- Four of these hang under the base plate of a small indoor robot, 240 a year. Each holds a rubber buffer over a swinging drive arm.
- Datum: underside of the plate, measured downwards. The plate is 6.35 mm thick and can be drilled.
- Buffer: 30 mm across, 15 high, with an M8 x 20 stud on top and a lock nut 4 mm thick.
- The top of the buffer must sit at 57.2 mm in two places and at 53.5 mm in the other two. Each is set by turning the stud, then locked. One post should serve all four.
- The arm is a channel, 47 mm clear between its cheeks, and the post stands midway.
- Load: up to 300 N straight up through the buffer.
- Damp air and some mop spray.

One length has to suit both buffer heights. At 49 mm the post leaves 8.2 mm above the lower buffers and 4.5 mm above the higher ones. The 4 mm lock nut fits in both, and the studs still engage by 11.8 and 15.5 mm.

I turn it from 19.05 mm aluminium bar. 300 N is nothing for that section. The diameter gives the nut, 13 mm across flats, a full face to lock against, and leaves 14 mm to each cheek.

An M6 screw from above holds it to the plate. The upper thread is 15 mm deep and the lower M8 thread 18 mm, so the stud has room for adjustment. With their drill points the two holes stay 4.5 mm apart. Both ends are faced and chamfered, and aluminium needs no coating here.

CAD program (CadQuery, mm):

```python
"""Buffer post. z = 0 is its lower end and z points up; the plate's underside lies at z = 49."""

import cadquery as cq

PITCH = {3: 0.5, 4: 0.7, 5: 0.8, 6: 1, 8: 1.25, 10: 1.5, 20: 1.5}
TAP_ROOM = 4  # a tap drill goes this much deeper than the thread
SLEEVE_BEVEL = 0.5
PILLAR_TAP = 15
BUFFER_POST_D, BUFFER_POST_L, BUFFER_TAP = 19.05, 49, 18
BUFFER_STUD = 8  # stud thread


def turned(points):
    """A solid of revolution about z, from (diameter, z)."""
    return (
        cq.Workplane("XZ")
        .polyline([(d / 2, z) for d, z in points])
        .close()
        .revolve(360, (0, 0, 0), (0, 1, 0))
    )


def tapped(d, depth):
    """A blind tapped hole down from z = 0, with the tap drill's room beyond."""
    core = d - PITCH[d]
    return turned([(0, 0), (d, 0), (d, -depth), (core, -depth), (core, -depth - TAP_ROOM), (0, -depth - TAP_ROOM - 0.3 * core)])


def stud_post(d, length, stud, depth):
    """It hangs from the base plate by an M6 screw, and takes a stud from below."""
    return (
        cq.Workplane("XY")
        .circle(d / 2)
        .extrude(length)
        .edges("%CIRCLE")
        .chamfer(SLEEVE_BEVEL)
        .cut(tapped(6, PILLAR_TAP).translate((0, 0, length)))
        .cut(tapped(stud, depth).rotate((0, 0, 0), (1, 0, 0), 180))
    )


BUFFER_POST = (BUFFER_POST_D, BUFFER_POST_L, BUFFER_STUD, BUFFER_TAP)

result = stud_post(*BUFFER_POST)
```
